Wires run down the middle of a robot joint inside a plastic liner. The liner stands still while a steel tube turns round it, with only 0.55 mm between them. Hold the liner's top so that it can settle on the tube's centre by itself, but cannot turn.

The liner is 13.9 mm across. It snaps into a hole, with a groove 1.0 mm wide between a lip below and a 17.5 mm collar above. Three wires of 1.9 mm are gripped in it, and they twist by up to one turn each way as the joint moves.

Your part lies on a flat support and is held by three M3 screws at radius 49, at 48°, 168° and 288°. Pillars 5.5 mm across flats stand at the same radius, 12° further round. Keep within radius 54. Expect 2,400 a year.

The plate has to let the liner move sideways yet keep it from turning. It is a ring with a small eye in the middle, hung on three folded spokes. Each spoke is a strip 2 mm wide that runs to and fro in four legs. Folding makes it much softer than a straight spoke in the same space. Three of them, 120° apart, centre the eye and take the wires' twist, which reaches it through a lug on the liner.

It is laser-cut from 0.91 mm spring strip of 301 stainless, which returns to its shape after bending. That thickness also fits the liner's 1.0 mm groove. The eye has a 14.6 mm hole and is 18 mm across, so the liner's collar rests on it wherever the liner slides.

The outer ring runs from 57.6 to 72 mm in diameter. Three ears, 6.3 mm wide, reach out to the screws and stay clear of the pillars.

With a plain round hole of 14 mm, the plate misses both needs. Only slight friction then keeps the liner from turning with the wires. And the spokes, though folded, are far too stiff: together they hold such an eye with about 700 N per mm, so moving it 0.1 mm sideways takes 70 N, and the thin liner bends or rubs first.

So the hole is 14.6 mm, in which the liner can slide 0.35 mm each way, and a 3 mm gap runs through the eye's rim, midway between two spokes. Two changes are asked of the liner's designer: a lip of 15.2 mm instead of 14.6, and under its collar a lug 2.2 mm wide and 0.8 mm high, reaching to the collar's edge, that stands in the gap. The lug has 0.4 mm on each side, enough for the liner's slide, and stops it within a few degrees. The plate needs both changes: the old lip would slip through the hole, and without the lug the liner still turns.

The part in build123d (millimetres):

```python
"""Large spoke plate."""

from functools import cache
from build123d import *

UPPER_ARM, FOREARM = 425, 385
POSE = (194, 45, -90, -135, 110, -105)  # J1 to J6
LEDGE = 4  # the spigot stops this far under the face


class LargeSeam:
    outside, width = 118, 10
    neck, bore, play, opening, spigot_bore = 113, 100, 0.07, 80, 72
    screws, head_seat = 16, 53.5  # radial for a straight driver
    screw, screw_length, screw_z, slit = 5, 12, 4.9, True  # class 10.9, 6 kN each
    dowel, dowel_r, dowel_angle = 4, 44.5, 7.5


class SmallSeam:
    outside, width = 80, 9
    neck, bore, play, opening, spigot_bore = 76, 64, 0.04, 48, 40
    screws, head_seat = 8, 35.5  # radial for a straight driver
    screw, screw_length, screw_z, slit = 4, 10, 4.25, False  # class 10.9, 4 kN each
    dowel, dowel_r, dowel_angle = 3, 27, 11.25


PILLAR_ANGLES = (60, 180, 300)
PILLAR = 52
HARNESS_ANGLE, MOTOR_ANGLE, BRAKE_ANGLE = NOTCH_ANGLES = (0, 120, 240)
CAP_WALL = 2.2
CAP_TAPER = 0.4
RING_HEIGHT = 2.5
LID_HEIGHT = 10
LIP, WAVE = 1, 1  # the lip over the rear bearing, and the spring under the front one
STAR_Z = 5
STAR = 1.21
LINING = 0.8
CLUTCH_WASHER = 0.91
CLUTCH_WAVE = 1.4
SHIM = 1.2
HUB_TOP, CLUTCH_TOP = STAR_Z - LINING - CLUTCH_WASHER, STAR_Z + STAR + LINING + CLUTCH_WASHER
LOW_POST = 18
SHORT_POST = 6
MIDDLE_POST = 10
BOARD, SPOKE_PLATE, AIR_GAP, ENCODER_HUB = 1.6, 0.91, 0.8, 3.5
SPIDER = 3.04
TUBE_BEARING = 4
SLEEVE_COLLAR = 1.2
DRIVE_Z = LOW_POST + BOARD + SHORT_POST
READER_Z = DRIVE_Z + BOARD + MIDDLE_POST
SPOKE_Z = READER_Z + BOARD + SPIDER
EYE_PLAY, EYE_GAP = 0.6, 3  # on the diameter, so that the liner can slide, and through the eye's rim, for the liner's lug


class Large:
    seam = LargeSeam
    r, end, rim, top, lid_edge, badge, pocket_r = 59, 68, 36, 91, 9, 62, 4
    wall, keel = 4, 56
    floor, bulkhead, sleeve_r, sleeve_top = -29, 10, 43, 19
    bore, rim_play, seal_width = 110, 0.08, 6
    reducer_d, spline_d, hat_top, ring_top, ring_bottom, spline_bottom = 110, 85, -32, -35, -55, -66
    fixed_r, fixed_screws, output_r, output_screws = 51, 12, 38.5, 16  # hat-type reducer size 25
    screw, fixed_screw, output_screw = 4, 35, 30
    cup_d, cup_wall, hat_bore, race_r = 61.3, 0.6, 88, 43.5
    cam_d, cam_lift, cam_width = 45.2, 0.3, 9
    stator_d, stack_bottom, stack_top, end_turn, winding_d = 72, -20, 11, 6, 67
    rotor_d, rotor_seat, seal_seat, shaft_seal_d, shaft_seal_width, shaft_bore = 42, 28, 30, 40, 5, 20
    bearing, journal, bearing_d, bearing_width, inner_ring_d = "6805", 25, 37, 7, 28.8
    shaft_end, inner_seal_d, inner_seal_width = 24, 32, 4
    flange_top, flange_boss, tube_d, tube_foot, tube_lead, tube_seat, tube_bore = -60.5, 5, 19.05, 17.5, 0.3, 17, 15
    tube_bearing, tube_bearing_d = "6703", 23
    cover_top, cover_r, cover_screw_r, cover_screw_length = 28, 52.8, 38.5, 16
    clutch_d, lining_d, shim_d, clip_groove, clip, flat = 40, 35, 35, 23.9, 1.2, 1
    arm_root, arm_fillet, arm_window = 10, 7, ((20, 5), (32, 1.5))  # radius and width of the window's two ends
    wave_bore, wave_d, wave_strip, wave_free, wave_rate = 26, 34, 0.6, 2.4, 180  # N a mm
    post, post_r, post_turn, post_flats, cap_screw_length, lid_floor = 3, 49, -12, 5.5, 10, 4
    pin_r, encoder_r, board_r, plug_r, lead_r = 45, 36, 53, 45, 49
    eye_d, meander = 14, 2


class Small:
    seam = SmallSeam
    r, end, rim, top, lid_edge, badge, pocket_r = 40, 57, 26, 74, 8, 39, 3.2
    wall, keel = 3.5, 18
    floor, bulkhead, sleeve_r, sleeve_top = -23, 7, 30, 7
    bore, rim_play, seal_width = 72, 0.04, 5
    reducer_d, spline_d, hat_top, ring_top, ring_bottom, spline_bottom = 70, 50, -26, -28, -43, -50
    fixed_r, fixed_screws, output_r, output_screws = 32, 8, 22, 8  # hat-type reducer size 14
    screw, fixed_screw, output_screw = 3, 25, 30
    cup_d, cup_wall, hat_bore, race_r = 35.6, 0.4, 56, 27
    cam_d, cam_lift, cam_width = 25, 0.2, 6
    stator_d, stack_bottom, stack_top, end_turn, winding_d = 50, -17, 1, 4, 46
    rotor_d, rotor_seat, seal_seat, shaft_seal_d, shaft_seal_width, shaft_bore = 29, 19, 22, 28, 4, 13.5
    bearing, journal, bearing_d, bearing_width, inner_ring_d = "6803", 17, 26, 5, 19.9
    shaft_end, inner_seal_d, inner_seal_width = 16, 22, 3
    flange_top, flange_boss, tube_d, tube_foot, tube_lead, tube_seat, tube_bore = -47.5, 0, 12.7, 11.6, 0.2, 12, 10
    tube_bearing, tube_bearing_d = "6701", 18
    cover_top, cover_r, cover_screw_r, cover_screw_length = 13, 35.5, 26.75, 10
    clutch_d, lining_d, shim_d, clip_groove, clip, flat = 28, 23, 24, 16.2, 1, 0.7
    arm_root, arm_fillet, arm_window = 5, 5, ()
    wave_bore, wave_d, wave_strip, wave_free, wave_rate = 18, 23, 0.35, 2.1, 68  # N a mm
    post, post_r, post_turn, post_flats, cap_screw_length, lid_floor = 2.5, 32.5, 12, 4.5, 8, 3
    pin_r, encoder_r, board_r, plug_r, lead_r = 29, 22.5, 35.8, 29.8, 33
    eye_d, meander = 9.4, 1.2


for s in (Large, Small):
    s.room_r = s.r - s.wall
    s.step_d = s.winding_d + 1  # the shoulder that the stator stops on, and the motor cover's pilot
    s.slot_z, s.lead_z = s.stack_top - 0.5, s.stack_top + 2.5
    s.spigot_tip = -(s.end + s.seam.width + LEDGE)
    s.output_seat = s.spigot_tip + s.screw + 1.5  # under the heads of the output screws
    s.cam_bottom = s.spline_bottom + 1.5
    s.front_bearing = s.spline_bottom - s.bearing_width
    s.rear_bearing = s.cover_top - LIP - s.bearing_width
    s.spring_seat = s.front_bearing - WAVE
    s.tube_shoulder = s.spring_seat - s.inner_seal_width
    s.tube_bottom = s.spigot_tip - s.flange_boss
    s.shim_z = s.cover_top + CLUTCH_TOP + CLUTCH_WAVE
    s.clip_z = s.shim_z + SHIM
    s.flat_z = s.cover_top + HUB_TOP - 0.3
    s.shaft_top = s.cover_top + LOW_POST - AIR_GAP
    s.tube_top = s.cover_top + READER_Z + TUBE_BEARING - 0.5
    s.motor_hub, s.output_hub = (s.cover_top + z - AIR_GAP - BOARD - ENCODER_HUB for z in (LOW_POST, READER_Z))
    s.sleeve_mouth = s.cover_top + SPOKE_Z + SPOKE_PLATE + SLEEVE_COLLAR
    s.lid_z = s.top - LID_HEIGHT
    s.ring_z = s.lid_z - RING_HEIGHT
    s.pillar_top = s.cover_top + PILLAR
    s.post_angles = [angle + s.post_turn for angle in PILLAR_ANGLES]
    s.cap_r = s.r - CAP_TAPER
    s.cap_bore_r = s.cap_r - CAP_WALL - 0.6
BASE_HEIGHT = 100
ELBOW_DROP = Large.end


def facing_up(r, angles, z):
    return [Rot(0, 0, a) * Pos(r, 0, z) for a in angles]


def branch_face(s):
    return Pos(s.end, 0, 0) * Rot(0, 90, 0)


def eared_disc(s, r, bore, post_holes=True):
    ear = s.post_flats / 2 + 0.4
    with BuildSketch() as sketch:
        Circle(r)
        with Locations(*facing_up(s.post_r / 2, s.post_angles, 0)):
            SlotCenterToCenter(s.post_r, 2 * ear)
        fillet([v for v in sketch.vertices() if abs(Vector(v).length - r) < 0.01 and v.X < r - 0.01], 3)
        Circle(bore / 2, mode=Mode.SUBTRACT)
        if post_holes:
            with Locations(*facing_up(s.post_r, s.post_angles, 0)):
                Circle(s.post / 2 + 0.1, mode=Mode.SUBTRACT)
    return sketch.sketch


@cache
def make_spoke_plate(s):
    eye, inner, w = s.eye_d / 2 + 2, s.encoder_r * 0.8, s.meander
    first = (eye + inner) / 2 - 3.5 * w
    with BuildPart() as plate:
        with BuildSketch():
            add(eared_disc(s, s.encoder_r, 2 * inner))
            Circle(eye)
            for angle in NOTCH_ANGLES:
                with Locations(Rot(0, 0, angle)):
                    with Locations(((eye + inner) / 2, 0)):
                        Rectangle(inner - eye + 2, w)
                        Rectangle(7 * w, 5 * w)
                    with Locations(*[(first + (2 * k + 1.5) * w, w * (-1) ** k) for k in range(3)]):
                        Rectangle(w, 5 * w, mode=Mode.SUBTRACT)
            Circle((s.eye_d + EYE_PLAY) / 2, mode=Mode.SUBTRACT)
            with Locations((-eye, 0)):  # midway between two spokes
                Rectangle(eye, EYE_GAP, mode=Mode.SUBTRACT)
        extrude(amount=SPOKE_PLATE)
    return plate.part


def past_seam(s):
    return Pos(0, 0, s.end + s.seam.width)


BASE_FACE = Pos(0, 0, BASE_HEIGHT)
OUT1 = BASE_FACE * past_seam(Large)
J1 = OUT1 * Rot(0, 0, POSE[0])
OUT2 = J1 * branch_face(Large) * past_seam(Large)
J2 = OUT2 * Rot(0, 0, 180 + POSE[1])
J3 = J2 * Pos(UPPER_ARM, 0, 0) * Rot(0, 0, 180)
OUT3 = J3 * Rot(0, 0, 180 + POSE[2])
ELBOW = OUT3 * past_seam(Large).inverse()
J4 = ELBOW * Pos(FOREARM, 0, -ELBOW_DROP) * Rot(0, 180, 0)
OUT4 = J4 * Rot(0, 0, POSE[3])
J5 = OUT4 * (branch_face(Small) * past_seam(Small)).inverse()
OUT5 = J5 * Rot(0, 0, POSE[4])
J6 = OUT5 * (branch_face(Small) * past_seam(Small)).inverse()
OUT6 = J6 * Rot(0, 0, POSE[5])
TOOL = OUT6 * past_seam(Small).inverse()
Large.housings, Large.outputs = (J1, J2, J3), (OUT1, OUT2, OUT3)
Small.housings, Small.outputs = (J4, J5, J6), (OUT4, OUT5, OUT6)
LargeSeam.faces = (BASE_FACE, J1 * branch_face(Large), J2 * branch_face(Large), J3 * branch_face(Large), ELBOW)
SmallSeam.faces = (J4 * branch_face(Small), J5 * branch_face(Small), J6 * branch_face(Small), TOOL)

result = make_spoke_plate(Large)
```
